I need the front and back edge strips for a coin tray: two to a tray, five trays to a chest, 200 chests, so 2,000 a year.

Heights are from the tray's underside, distances from its centre. The cells end 105.5 mm out and the chest's lined wall is 114 mm out; the tray must slide freely past it. The strip will be covered in 0.5 mm velvet. The tray's base is 3 mm thick, flush with the underside, and its edge is 108.7 mm out. The strip is glued to it and should hide that edge.

At the corners it meets the end strips at 45°; their centrelines run 163.5 mm out. The next tray stands on top and must clear dividers 17 mm high. Five trays share 92 mm of height. On the lowest tray, the four edge strips carry about 41 N between them.

Five trays in 92 mm allow 18.4 mm each. A spruce core 17.5 mm high makes 18 mm with its velvet, which clears the dividers by 1 mm and leaves 2 mm over the whole stack.

The core is 6 mm wide. Covered, it is 7 mm, which leaves 1.5 mm to the chest's lining. The top is a full 3 mm radius, so the velvet goes over it in one easy curve without a sharp edge to wear through.

A rebate 3 mm wide and 3 mm high on the inside takes the base with 0.3 mm of room. The 3 mm of wood left outside hides the plywood's edge.

Top and rebate are one constant section, so it is moulded in long lengths and only sawn afterwards. The 45° cuts leave 333 mm along the outer face and 321 mm along the inner one.

The part in CadQuery (millimetres):

```python
"""Long rim. y = 0 is the strip's centreline, 109 mm from the tray's centre, with +y toward the centre; z = 0 is the tray's underside."""

import cadquery as cq

LENGTH = 370
PADDING = 2
COLUMNS = 6
CELL = 47.5
CORE, VELVET = 6, 0.5
RIM_H = 13
BASE = 3
REBATE = 3
STRIP = CORE + 2 * VELVET
PITCH = CELL + STRIP
FIELD_L = COLUMNS * PITCH - STRIP
TRAY_H = BASE + PADDING + RIM_H


def mitred(bar, length):
    """Cuts both ends at 45 degrees, to `length` at y = 0 and shorter toward +y."""
    long, short = length / 2 + STRIP, length / 2 - STRIP
    outline = (
        cq.Workplane("XY")
        .polyline([(-long, -STRIP), (long, -STRIP), (short, STRIP), (-short, STRIP)])
        .close()
        .extrude(TRAY_H)
    )
    return bar.intersect(outline)


def strip(length, height):
    """The wooden core of a round-topped strip, `height` high when covered."""
    spring = height - STRIP / 2
    return (
        cq.Workplane("YZ")
        .moveTo(-CORE / 2, 0)
        .lineTo(-CORE / 2, spring)
        .threePointArc((0, spring + CORE / 2), (CORE / 2, spring))
        .lineTo(CORE / 2, 0)
        .close()
        .extrude(length / 2, both=True)
    )


rebate = (
    cq.Workplane("XY")
    .box(LENGTH, 2 * REBATE, BASE, centered=(True, True, False))
    .translate((0, CORE / 2, 0))
)

result = mitred(strip(FIELD_L + 2 * STRIP, TRAY_H), FIELD_L + STRIP).cut(rebate)
```
